This part closes the rear end of a bench vacuum pump's housing, lets cooling air in and carries the mains inlet. Measured from the motor shaft's axis, the housing's end is 112 mm wide and reaches from 84 mm below to 64 mm above, with M4 holes 48.5 mm each side at 56.5 mm above and 67 mm below; a 74 mm axial fan turns on the axis and stands 5 mm out of the end; the snap-in inlet is centred 63 mm below, needs a 27.4 × 31.2 mm opening with 2 mm of wall under its two 8 mm catches, and has a 30.4 × 34.2 mm bezel. No finger may reach the fan, the cord goes in with up to 30 N, the part is wiped with 70% ethanol in rooms up to 40 °C, and 3,000 are needed a year.

Mains wiring lies behind this cover, so I use flame-retardant PC-ABS, injection moulded with 2.5 mm general walls and drafted sides. It is 15.5 mm deep and bowed to a 190 mm radius, which clears the fan.

Horizontal slots 5 mm high, on an 8 mm pitch, go right through inside a 78 mm circle. A finger does not pass them. Three uprights, 3 mm wide, tie the slats together. Behind the grille a collar of the same 78 mm leaves about 2 mm round the front of the fan, so that air comes in through the slots and less of it circles back past the blade tips.

The bowed face would not seat the inlet's bezel, so it has a flat pad of 32.4 × 35.7 mm. The wall is thinned to 2 mm only where the catches grip. The four screw heads sit in 9.5 mm counterbores, on 3.5 mm of plastic.

The part in FreeCAD (millimetres):

```python
"""Rear cover."""

import math

import FreeCAD as App
import Part
from FreeCAD import Vector

WIDTH = 112
HEIGHT = 148
CORNER = 5
BOTTOM = -84
TOP = BOTTOM + HEIGHT
GROOVES = 12
GROOVE_W = 5
RIB_PITCH = 8
BAND_MID = 2
GROOVE_AT = [BAND_MID + (i - (GROOVES - 1) / 2) * RIB_PITCH for i in range(GROOVES)]
BAND_H = (GROOVES - 1) * RIB_PITCH + GROOVE_W
SCREW_X, SCREW_UP, SCREW_DOWN = 48.5, 56.5, -67
COVER_SCREWS = [(s * SCREW_X, y) for s in (-1, 1) for y in (SCREW_UP, SCREW_DOWN)]
COVER_DEPTH, COVER_BOW, COVER_EDGE, COVER_WALL, COVER_INSET = 15.5, 190, 3.5, 2.5, 0.3
RECESS = 3
GRILLE_LOW = -37
GRILLE_HIGH = 45
UPRIGHT_W = 3
UPRIGHT_PITCH = 28
SHROUD_T, SHROUD_END, INTAKE_D = 1.2, 0.5, 78  # the rear grille is no wider than its fan's duct
COUNTERBORE_D, COUNTERBORE_EDGE, SCREW_SEAT = 9.5, 0.6, 3.5
PANEL_Y, PANEL_FACE = -63, COVER_DEPTH + 0.2
PANEL_T, CATCH_W = 2, 8  # the wall under the inlet's catches, and their width
INLET_CUTOUT = (27.4, 31.2)  # snap-in IEC 60320 C14 inlet with fuse
Z = Vector(0, 0, 1)


def polygon(points):
    return Part.Face(Part.makePolygon(points + points[:1]))


def rounded(width, height, radius, y, z):
    """The outline of a rectangle with round corners, centred on (0, y, z)."""
    a, b = width / 2 - radius, height / 2 - radius
    corners = [(a, b, 0), (-a, b, 90), (-a, -b, 180), (a, -b, 270)]
    arcs = [Part.makeCircle(radius, Vector(cx, y + cy, z), Z, start, start + 90) for cx, cy, start in corners]
    edges = []
    for arc, following in zip(arcs, arcs[1:] + arcs[:1]):
        edges += [arc, Part.makeLine(arc.Vertexes[-1].Point, following.Vertexes[0].Point)]
    return Part.Wire(edges)


def block(width, height, radius, y, z, length, taper):
    """A rounded rectangle drawn out along z, narrower towards its end by the taper."""
    grow = -abs(length) * math.tan(math.radians(taper))
    start = rounded(width, height, radius, y, z)
    end = rounded(width + 2 * grow, height + 2 * grow, radius + grow, y, z + length)
    return Part.makeLoft([start, end], True, True)


def bowed(points, angle=50):
    """A section of (depth under the cover's face, height) swept along the bow."""
    centre, axis = Vector(0, 0, COVER_DEPTH - COVER_BOW), Vector(0, 1, 0)
    section = polygon([Vector(0, y, COVER_DEPTH - d) for d, y in points])
    section.rotate(centre, axis, -angle / 2)
    return section.revolve(centre, axis, angle)


def shroud(grille):
    """The collar behind the grille that leads the air."""
    inner, outer = grille / 2, grille / 2 + SHROUD_T
    lean = COVER_DEPTH * math.tan(math.radians(1))
    base = Vector(0, 0, SHROUD_END)
    collar = Part.makeCone(outer, outer + lean, COVER_DEPTH, base)
    return collar.cut(Part.makeCone(inner, inner - lean, COVER_DEPTH, base))


def cover_room(cutout, grille):
    """The hollow of a cover, which reaches a little into each slat, less its screw bosses and shroud."""
    inset, band, back, blend = COVER_INSET + COVER_WALL, BAND_H / 2 + COVER_WALL, RECESS + COVER_WALL, 1.5
    top, low = TOP - inset + 0.1, BOTTOM + inset - 0.1
    slats = [(back - d, y - RIB_PITCH / 2 + dy) for y in GROOVE_AT[:0:-1] for d, dy in ((0, 1.2), (0.6, 0), (0, -1.2))]
    room = block(WIDTH - 2 * inset, HEIGHT - 2 * inset, CORNER - inset + 1, BOTTOM + HEIGHT / 2, 0, COVER_DEPTH, 2)
    room = room.common(bowed([(20, top), (COVER_WALL + blend, top), (COVER_WALL, top - blend),
                              (COVER_WALL, BAND_MID + band + 0.5), (back, BAND_MID + band - 1.5), *slats,
                              (back, BAND_MID - band + 1.5), (COVER_WALL, BAND_MID - band - 0.5),
                              (COVER_WALL, low + blend), (COVER_WALL + blend, low), (20, low)]))
    bosses = []
    for x, y in COVER_SCREWS:
        boss = Part.makeCone(COUNTERBORE_D / 2 + 1.5, COUNTERBORE_D / 2 + 2, COVER_DEPTH, Vector(x, y, 0))
        boss.rotate(Vector(x, y, 0), Z, 0 if x > 0 else 180)  # the seam lies in the side wall
        bosses.append(boss)
    room = room.cut(bosses + [shroud(grille)])
    return room.fuse(block(CATCH_W + 3, cutout[1] + 2.4, 1, PANEL_Y, PANEL_FACE - PANEL_T, -5, -3))


def grille_gaps(grille):
    """Grooves across the face, which go right through inside the round grille, between its three uprights."""
    half, deep, lean = GROOVE_W / 2, RECESS + COVER_WALL + 1, math.tan(math.radians(2))

    opening = Part.makeCone(grille / 2 - COVER_DEPTH * lean, grille / 2, COVER_DEPTH)
    opening.rotate(Vector(0, 0, 0), Z, -90)  # the seam lies below the grille
    foot = UPRIGHT_W / 2 + (COVER_DEPTH - RECESS) * lean
    tip = foot - COVER_DEPTH * lean
    uprights = []
    for x in (-UPRIGHT_PITCH, 0, UPRIGHT_PITCH):
        section = polygon([Vector(x - foot, -HEIGHT, 0), Vector(x + foot, -HEIGHT, 0),
                           Vector(x + tip, -HEIGHT, COVER_DEPTH), Vector(x - tip, -HEIGHT, COVER_DEPTH)])
        uprights.append(section.extrude(Vector(0, 2 * HEIGHT, 0)))
    limits = polygon([Vector(-WIDTH, GRILLE_LOW, 0), Vector(-WIDTH, GRILLE_HIGH, 0),
                      Vector(-WIDTH, GRILLE_HIGH + COVER_DEPTH * lean, COVER_DEPTH),
                      Vector(-WIDTH, GRILLE_LOW, COVER_DEPTH)]).extrude(Vector(2 * WIDTH, 0, 0))
    opening = opening.cut(uprights).common(limits)
    solid = bowed([(RECESS, -HEIGHT), (RECESS, HEIGHT), (20, HEIGHT), (20, -HEIGHT)]).cut(opening)

    side = [(-0.2, half + 0.7), (0.5, half), (deep, half - (deep - 0.5) * lean)]
    groove = bowed(side + [(d, -y) for d, y in reversed(side)], 40)
    return Part.makeCompound([groove.translated(Vector(0, y, 0)) for y in GROOVE_AT]).cut(solid)


def cover_outside(cutout, grille):
    shell = block(WIDTH - 2 * COVER_INSET, HEIGHT - 2 * COVER_INSET, CORNER, BOTTOM + HEIGHT / 2, 0, COVER_DEPTH + 1, 2)
    shell = shell.common(bowed([(0, -HEIGHT), (0, HEIGHT), (20, HEIGHT), (20, -HEIGHT)]))
    face = max(shell.Faces, key=lambda f: f.CenterOfMass.z)
    shell = shell.makeFillet(COVER_EDGE, face.Edges)

    shell = shell.cut([Part.makeCone(COUNTERBORE_D / 2 - 0.2, COUNTERBORE_D / 2 + 0.2, COVER_DEPTH - SCREW_SEAT,
                                     Vector(x, y, SCREW_SEAT)) for x, y in COVER_SCREWS])
    # the counterbores' walls are the only cones that start above the cover's rim
    walls = [f for f in shell.Faces if isinstance(f.Surface, Part.Cone) and f.BoundBox.ZMin > SCREW_SEAT / 2]
    mouths = [e for f in walls for e in f.Edges if e.BoundBox.ZMin > SCREW_SEAT + 0.5]
    shell = shell.makeFillet(COUNTERBORE_EDGE, mouths)
    shell = shell.cut([Part.makeCylinder(2.4, SCREW_SEAT, Vector(x, y, 0)) for x, y in COVER_SCREWS])

    shell = shell.cut(grille_gaps(grille))
    # a flat seat for the bezel
    seat = Part.Face(rounded(cutout[0] + 5, cutout[1] + 4.5, 2.5, PANEL_Y, PANEL_FACE - 2)).extrude(Vector(0, 0, 2))
    shell = shell.fuse(seat)
    return shell.cut(Part.makeBox(cutout[0], cutout[1], 6,
                                  Vector(-cutout[0] / 2, PANEL_Y - cutout[1] / 2, PANEL_FACE - 6)))


result = cover_outside(INLET_CUTOUT, INTAKE_D).cut(cover_room(INLET_CUTOUT, INTAKE_D))
Part.show(result)
```
